The lever that drains a trombone's slide turns on a pivot under the bend tube. This bracket carries the pivot and stops the lever.

Distances are from the tube's axis, to which the pivot is parallel.

- It is brazed on a curved foot, 26 mm long and 11 mm wide, whose crown offers a seat at 7.85 mm.
- Pivot axis at 14 mm; the pivot is an M2 × 0.4 screw that must hold itself in the bracket.
- The lever's hub is 18.8 mm long and 4.6 mm across, with spring coils of 6.8 mm round it. It must turn freely.
- At full opening the lever's heel meets the bracket 3.87 mm from the pivot axis toward the tube, and 3.2 mm to one side.
- The lever's own underside lies at 19.7 mm; stay inside that.
- A 30 N push on the lever makes 240 N at the heel and 210 N at the pivot.
- Wet; 3,000 a year.

A U bent from one strip gives two ears for the pivot and a base for the stop. C260 brass bends well and brazes to the foot.

The neighbours settle the thickness. The pivot is 6.15 mm from the seat and the heel must land 3.87 mm from the pivot, which leaves 2.28 mm of base. The bends have an inside radius of one thickness.

At 24 mm overall the ears stand 19.4 mm apart, which leaves the hub 0.3 mm at each end, and 0.2 mm where its edge toward the tube passes the rounded bends. The strip is 7 mm wide, so the heel lands just inside its edge. That is the tightest point, and the base there needs a load test. The ears end 18.4 mm from the tube's axis, above the lever's underside, with 2 mm corner radii.

One ear is tapped M2, nearly six turns deep; the other is drilled 2.1 mm for clearance. The screw has no head to tighten against an ear, so a weak thread locker in the tapped one keeps it from working out as the lever rocks; a key still undoes it. Even if one ear took the whole 210 N, the 11 mm² beside its hole would see only about 19 MPa.

The part in FreeCAD (millimetres):

```python
"""Saddle. Its base lies on z = 0, which is the seat, 7.85 mm from the tube's axis; z points away from the tube. Its ears stand at both ends of x."""

import FreeCAD as App
import Part
from FreeCAD import Vector

INCH = 25.4
GAP = 0.05  # solder gap a side
OUTER_D = 9 / 16 * INCH
PLATE_T = 0.61
PIVOT_DROP = 14
SADDLE_L, SADDLE_W, SADDLE_H, SADDLE_T, EAR_R = 24, 7, 10.5, 2.28, 2
PIN_D = 2
PIN_HOLE = 2.1
NIPPLE_X = OUTER_D / 2 + GAP
SADDLE_Y = NIPPLE_X + PLATE_T + GAP
X, Y = Vector(1, 0, 0), Vector(0, 1, 0)


def edges_at(shape, z, direction):
    """Straight edges at height z that run along direction."""
    found = []
    for edge in shape.Edges:
        a, b = edge.Vertexes[0].Point, edge.Vertexes[-1].Point
        level = abs(a.z - z) < 1e-6 and abs(b.z - z) < 1e-6
        if level and (b - a).cross(direction).Length < 1e-6:
            found.append(edge)
    return found


channel_l = SADDLE_L - 2 * SADDLE_T
channel = Part.makeBox(
    channel_l, 2 * SADDLE_W, SADDLE_H, Vector(-channel_l / 2, -SADDLE_W, SADDLE_T)
)
channel = channel.makeFillet(SADDLE_T, edges_at(channel, SADDLE_T, Y))

pin_z = PIVOT_DROP - SADDLE_Y
pin = Part.makeCylinder(PIN_D / 2, 2 * SADDLE_L, Vector(-SADDLE_L, 0, pin_z), X)
pin_hole = Part.makeCylinder(PIN_HOLE / 2, SADDLE_L, Vector(0, 0, pin_z), X)

saddle = Part.makeBox(
    SADDLE_L, SADDLE_W, SADDLE_H, Vector(-SADDLE_L / 2, -SADDLE_W / 2, 0)
)
saddle = saddle.makeFillet(2 * SADDLE_T, edges_at(saddle, 0, Y))
saddle = saddle.cut(channel)
saddle = saddle.makeFillet(EAR_R, edges_at(saddle, SADDLE_H, X))

result = saddle.cut(pin).cut(pin_hole)
Part.show(result)
```
